A hand lever turns the ball of a small vacuum valve through this part, which must also keep room air out; 6,000 are needed a year. Heights run from the ball's centre: the ball has a slot 3 mm wide with its floor at 5.5 mm, square to the ball's bore; the body guides with a 6.1 mm hole up to 9 mm, then opens to 8.25 mm for two PTFE rings of 6 mm bore, fitted at 9 to 10.2 mm and 11.4 to 12.6 mm; a gland with a 6.1 mm bore ends at 19.2 mm, and the lever, 2.5 mm thick with a 6.3 mm hole narrowed to 4.3 mm by two flats square to the lever's length, sits at 19.5 mm under an ISO 7040 M6 lock nut, up to 8 mm high. The part goes in from above, turns the ball with an estimated 0.7 N m, takes 1 N m from the nut over the nut's own drag and meets resin vapour.

Four jobs are stacked on one axis: drive the ball, seal, carry the lever, hold the nut.

- **Tang:** 2.8 mm thick, with 0.2 mm of play in the slot, and ending 0.2 mm above its floor, so it never presses the ball down. At 0.7 N m it twists with about 700 / (0.25 × 6 × 2.8²) = 60 MPa; the torque is still to be tested.
- **Collar:** 8.1 mm across and 1.2 mm thick, between the two rings. They seal on it and hold the stem both ways, so it can neither be drawn in nor lifted out.
- **Flats:** 4 mm apart from 19.5 mm upward. Their shoulders carry the lever 0.3 mm clear of the gland. The nut's pull, about 1 / (0.2 × 0.006) = 830 N, puts 170 MPa on the 4.9 mm² they share with the lever.
- **Direction:** tang and flats are parallel, so the lever points along the ball's bore and shows the valve's state.
- **Top:** 31 mm. The nut can reach 19.5 + 2.5 + 8 = 30 mm, so a stem that ends at 29.5 mm stops 0.5 mm inside it and may not fill its locking ring. At 31 mm, full thread runs up to the 0.7 mm chamfer at 30.3 mm and so passes right through the nut.

It is turned from C360 brass bar, with tang and flats milled.

The part in FreeCAD (millimetres):

```python
"""Stem. The tang turns the ball, the collar runs between two packing rings, and two flats take the lever."""

import FreeCAD as App
import Part
from FreeCAD import Vector

STEM_D = 6
BOX_Z = 9
COLLAR_D = 8.1
COLLAR_T = 1.2
PACKING_FITTED = 1.2
COLLAR_Z = BOX_Z + PACKING_FITTED
TANG_W, TANG_Z, TANG_H = 2.8, 5.7, 2.1
STEM_TOP = 31  # full thread passes right through the lock nut, which can reach 30
STEM_AF = 4
LEVER_Z = 19.5


def half_section(points):
    """Closed outline of (radius, place along the axis), ready to revolve."""
    corners = [Vector(r, 0, z) for r, z in points]
    return Part.Face(Part.makePolygon(corners + corners[:1]))


def flats(af, start, height):
    """What two flats square to x take away."""
    right = Part.makeBox(5, 12, height, Vector(af / 2, -6, start))
    left = Part.makeBox(5, 12, height, Vector(-af / 2 - 5, -6, start))
    return [right, left]


STEM_OUTLINE = [(STEM_D / 2 - 0.7, STEM_TOP), (STEM_D / 2, STEM_TOP - 0.7), (STEM_D / 2, COLLAR_Z + COLLAR_T), (COLLAR_D / 2, COLLAR_Z + COLLAR_T)]
STEM_FOOT = [(STEM_D / 2 - 0.2, TANG_Z), (STEM_D / 2, TANG_Z + 0.4), (STEM_D / 2, COLLAR_Z), (COLLAR_D / 2, COLLAR_Z)]

section = half_section([(0, STEM_TOP), *STEM_OUTLINE, *STEM_FOOT[::-1], (0, TANG_Z)])
stem = section.revolve(Vector(0, 0, 0), Vector(0, 0, 1), 360)
stem = stem.cut(flats(TANG_W, TANG_Z, TANG_H))
stem = stem.cut(flats(STEM_AF, LEVER_Z, STEM_TOP - LEVER_Z))

result = stem.removeSplitter()
Part.show(result)
```
